These sheets stack up to the 40 mm long core of a ten-pole servo rotor, 80 to a motor and 1.6 million a year. The core is pressed on a knurled shaft seat 22.04 mm across. Ten magnets a row sit around it, their inner faces curved to a 38.6 mm diameter, with 1.1 mm between neighbours; they must be located for gluing. The core carries the magnets' return flux and passes 7.1 Nm at peak. It turns at 3000 rpm, and low inertia is welcome. The motor's stator sheets have a 46 mm bore and carry flux that alternates at 250 Hz.

Eighty sheets in 40 mm makes each 0.5 mm thick. The rotor's own flux is nearly steady, so its steel grade hardly matters. But the widest point is 39.8 mm, which fits inside the stator's 46 mm bore. One die can therefore blank this sheet from metal the stator would scrap, and it takes the stator's M400-50A strip.

The 22 mm bore grips the shaft with 0.04 mm of interference. Ten ribs, 1 mm wide and 0.6 high, stand between the magnets and leave 0.05 mm at each side, so the ribs set the pitch while the glue cures.

Ten 3.5 mm holes on a 30.5 mm circle take out 96 of 790 mm², 12% of the mass. They lie under the middles of the poles, where the flux divides and the ring behind the magnets carries least.

The model, in FreeCAD:

```python
"""Rotor lamination."""

import FreeCAD as App
import Part
from FreeCAD import Vector

SHEET_T = 0.5
POLES = 10
CORE_OD, CORE_BORE, RIB_W, RIB_H, CORE_HOLE_D, CORE_HOLE_PCD = 38.6, 22, 1, 0.6, 3.5, 30.5

ORIGIN, Z = Vector(0, 0, 0), Vector(0, 0, 1)


def polar(shape, start=0):
    return [shape.rotated(ORIGIN, Z, start + i * 360 / POLES) for i in range(POLES)]


# the seam of the core lies under a rib
core = Part.makeCylinder(CORE_OD / 2, SHEET_T).rotated(ORIGIN, Z, 180 / POLES)

rib = Part.makeBox(2 * RIB_H, RIB_W, SHEET_T, Vector(CORE_OD / 2 - RIB_H, -RIB_W / 2, 0))
rib = rib.makeFillet(0.25, [e for e in rib.Edges if e.BoundBox.ZLength > SHEET_T / 2])

bore = Part.makeCylinder(CORE_BORE / 2, SHEET_T)
hole = Part.makeCylinder(CORE_HOLE_D / 2, SHEET_T, Vector(CORE_HOLE_PCD / 2, 0, 0))

lamination = core.multiFuse(polar(rib, 180 / POLES)).removeSplitter()
lamination = lamination.cut([bore] + polar(hole))

result = lamination
Part.show(result)
```
